Two open cages guard the modems and voltage regulators on top of a hexacopter, and this upright panel is one long wall of a cage. The roof, 2 mm thick, lies 76 mm above the 3 mm deck. Along the panel, with forward negative from the aircraft's centre, the roof has slots at -33 and 29 mm and the deck at -4 and 60 mm, each 2.2 mm wide for a 14 mm tab. At its longest, the roof reaches from -87 to 83 mm. Supply leads cross the wall's plane 40 to 51 mm above the deck, between -72 and -83 mm, and must pass freely. Separate posts hold the roof down; the wall keeps it from racking under a 50 N push lengthwise. Air must reach the electronics. Eight are needed each year, as light as possible.

A flat wall with tabs needs no brackets or screws, so I rout it from 2 mm carbon-epoxy sheet. Two tabs enter the roof and two the deck, each as long as the sheet it passes through. Reliefs of 1.1 mm radius at their roots let the shoulders sit flat. A 50 N push shears the two foot tabs with 50 / (2 x 14 x 2) = 0.9 MPa.

The top edge runs from -83 to 83 mm, but the foot starts only at -20. The raked front edge between them leaves the leads an open way: at 51 mm height the wall begins near -69 mm.

Nine triangular windows remove about a third of the sheet and let air through. They leave a 7 mm spine along the middle and diagonals about 4 mm wide, so the panel still works as a truss. Window corners have a 1.6 mm radius for the cutter.

The model, in CadQuery:

```python
"""Cage side, drawn lying flat: x runs along the panel from the aircraft's centre, y upward from the deck's upper face."""

import cadquery as cq

THICK, THIN = 3, 2  # carbon sheets
CORNER = 1.6  # inside corners of routed windows
RELIEF = 1.1
TAB = 14
POST_L = 76
CAGE_FRONT = -83
CAGE_BACK = 83
CAGE_H = POST_L
CAGE_TOP_TABS, CAGE_FOOT_TABS = (-33, 29), (-4, 60)
CAGE_RAKE_Y, CAGE_BROW = -20, 10
SIDE_FIRST, SIDE_STEP, SIDE_WINDOW_W, SIDE_SPINE, SIDE_WEB, SIDE_WINDOW_H = -46, 24.5, 38, 36.5, 7, 22
SIDES = (-1, 1)


def rounded(points, radius):
    """A polygon with round corners, as thick as the panel."""
    return cq.Workplane("XY").polyline(points).close().extrude(THIN).edges("|Z").fillet(radius)


def tabs(panel, places, length, width=TAB):
    """Tabs that point along y (down if length is negative), with a relief for the cutter at each root."""
    roots = [(x + s * (width / 2 + RELIEF), y) for x, y in places for s in SIDES]
    reliefs = cq.Workplane("XY").pushPoints(roots).circle(RELIEF).extrude(THIN)
    tongues = (
        cq.Workplane("XY")
        .pushPoints([(x, y + length / 2) for x, y in places])
        .rect(width, abs(length))
        .extrude(THIN)
    )
    return panel.cut(reliefs).union(tongues)


def side_window(k, row):
    """The k-th triangle from the front, above (1) or below (-1) the spine."""
    x, near, far = SIDE_FIRST + k * SIDE_STEP, SIDE_SPINE + row * SIDE_WEB / 2, SIDE_SPINE + row * (SIDE_WEB / 2 + SIDE_WINDOW_H)
    base, tip = (near, far) if k % 2 else (far, near)
    return [(x - SIDE_WINDOW_W / 2, base), (x + SIDE_WINDOW_W / 2, base), (x, tip)]


side = (
    cq.Workplane("XY")
    .polyline([(CAGE_RAKE_Y, 0), (CAGE_BACK, 0), (CAGE_BACK, CAGE_H), (CAGE_FRONT, CAGE_H), (CAGE_FRONT, CAGE_H - CAGE_BROW)])
    .close()
    .extrude(THIN)
)
for window in [side_window(k, 1) for k in range(5)] + [side_window(k, -1) for k in range(1, 5)]:
    side = side.cut(rounded(window, CORNER))
side = tabs(side, [(x, CAGE_H) for x in CAGE_TOP_TABS], THIN)
side = tabs(side, [(x, 0) for x in CAGE_FOOT_TABS], -THICK)

result = side
```
